The motor of a servo drives this compound gear first, at about 3,600 rpm. It runs greased on a fixed steel pin, 2.0 across. Heights from its lower face, z = 0; mm.
- Motor pinion: brass, 13 teeth, module 0.3, 20°, shifted out 0.3 module, 9.0 away, z = -0.15 to 1.55. Ratio 47:13.
- Next wheel: 34 teeth, module 0.4, 22.5°, shifted in 0.3 module, 9.0 away, z = 1.65 to 3.55. Ratio 34:11.
- Backlash 0.07 in each.
- A bush flange, 4.2 across, carries it at z = 0.5; the boss under the flange, 5.0 across, ends at z = 0.2.
- Another gear rests above, at z = 3.9. Beside that one a large wheel, also from z = 3.9, reaches within 2.6 of the axis.
- It lies in a round room of radius 7.5.
- Stall torque 0.032 N m.
- 20,000 a year; up to 60 °C.

Speed matters more than strength here, so I choose acetal, which slides well on steel and brass. The upper teeth carry 0.032 / 0.0022 = 15 N over 1.9 of width, which I estimate at 30 to 35 MPa at the root.

The 47-tooth wheel is 1.3 thick and 14.5 across, 0.24 clear of its room. A recess 5.6 across and 0.55 deep lets it hang round the bush flange, which saves height and leaves 0.05 of end play.

The 11-tooth pinion is 5.4 across, so it would touch the large wheel overhead. Its teeth stop at z = 3.55, and only a plain 3.6 hub goes on to z = 3.85 to carry the gear above. The part is moulded with its gate on the axis, then reamed to 2.02.

The model, in CadQuery:

```python
"""First gear."""

import math
import cadquery as cq

MESH_1 = (0.3, 13, 47, 20, 0.3, 0.07)
MESH_2 = (0.4, 11, 34, 22.5, 0.3, 0.07)
TIP_CLEARANCE = 0.1
PINION_THINNING = 0.06  # modules that come off each pinion's teeth; the wheel gives the rest of the backlash
ROOT_ROUND = 0.45  # modules of each gap's depth that are one round arc
GEAR_1_FACE = 1.3
GEAR_2_FACE = 1.9
GEAR_GAP = 0.35  # between teeth that pass over each other; the hubs stop each gear well before it is used up
END_PLAY = 0.05  # at each thrust face
Z_GEAR_1 = 23.3
Z_GEAR_2 = Z_GEAR_1 + GEAR_1_FACE + GEAR_GAP
Z_GEAR_3 = Z_GEAR_2 + GEAR_2_FACE + GEAR_GAP
RUNNING_PLAY, BORE_LEAD_IN = 0.02, 0.25  # reamed bores of the gears on their pins
THRUST_D, GEAR_1_RECESS_D = 3.6, 5.6  # plain hub over the first gear's pinion; its wheel hangs round the bush
CENTRE_PIN_D = 2.0
BUSH_L = 1.5
BUSH_FLANGE = 0.3
Z_DECK = 22.0
GEAR_1_RECESS = Z_DECK + BUSH_L + BUSH_FLANGE + END_PLAY - Z_GEAR_1
GEAR_1_H = Z_GEAR_3 - END_PLAY - Z_GEAR_1


def polar(radius, degrees):
    return radius * math.cos(math.radians(degrees)), radius * math.sin(math.radians(degrees))


def tip_radius(module, count, shift):
    return module * (count / 2 + 1 + shift)


def spur(module, count, angle, shift, thinning, tooth_at):
    """An involute spur gear with round roots, the middle of one tooth at that angle."""
    pressure, pitch = math.radians(angle), 360 / count
    base = module * count / 2 * math.cos(pressure)
    tip = tip_radius(module, count, shift)
    root = tip_radius(module, count, shift) - 2 * module - TIP_CLEARANCE
    foot = max(base, root + ROOT_ROUND * module)

    def flank(radius, middle, side):
        roll = math.acos(base / radius)
        half = (math.pi / 2 + 2 * shift * math.tan(pressure) - thinning) / count + math.tan(pressure) - pressure - math.tan(roll) + roll
        return polar(radius, middle + side * math.degrees(half))

    gear = cq.Workplane("XY").moveTo(*flank(foot, tooth_at, -1))
    for middle in (tooth_at + k * pitch for k in range(count)):
        gear = (
            gear.threePointArc(flank((foot + tip) / 2, middle, -1), flank(tip, middle, -1))
            .threePointArc(polar(tip, middle), flank(tip, middle, 1))
            .threePointArc(flank((foot + tip) / 2, middle, 1), flank(foot, middle, 1))
            .threePointArc(polar(root, middle + pitch / 2), flank(foot, middle + pitch, -1))
        )
    return gear.close()


def pinion(mesh, mate_at):
    """The small gear of a mesh, a tooth toward its mate."""
    module, count, _, angle, shift, _ = mesh
    return spur(module, count, angle, shift, PINION_THINNING, mate_at)


def wheel(mesh, mate_at):
    """The large gear of a mesh, a gap toward its mate."""
    module, _, count, angle, shift, backlash = mesh
    return spur(module, count, angle, -shift, backlash / module - PINION_THINNING, mate_at + 180 / count)


def gear_bore(pin, low, high):
    """The running bore of a compound gear between two heights, with a lead-in at both ends."""
    radius = (pin + RUNNING_PLAY) / 2
    return (
        cq.Workplane("XZ")
        .polyline([
            (0, low),
            (radius + BORE_LEAD_IN, low),
            (radius, low + BORE_LEAD_IN),
            (radius, high - BORE_LEAD_IN),
            (radius + BORE_LEAD_IN, high),
            (0, high),
        ])
        .close()
        .revolve(360, (0, 0, 0), (0, 1, 0))
    )


teeth_end = GEAR_1_FACE + GEAR_GAP + GEAR_2_FACE
small_teeth = pinion(MESH_2, 0).extrude(teeth_end - GEAR_1_FACE).translate((0, 0, GEAR_1_FACE))
# the teeth end below the output wheel; a plain hub carries the third gear
hub = cq.Workplane("XY", origin=(0, 0, teeth_end)).circle(THRUST_D / 2).extrude(GEAR_1_H - teeth_end)
recess = cq.Workplane("XY").circle(GEAR_1_RECESS_D / 2).extrude(GEAR_1_RECESS)

result = (
    wheel(MESH_1, 0)
    .extrude(GEAR_1_FACE)
    .union(small_teeth)
    .union(hub)
    .cut(recess)
    .cut(gear_bore(CENTRE_PIN_D, GEAR_1_RECESS, GEAR_1_H))
)
```
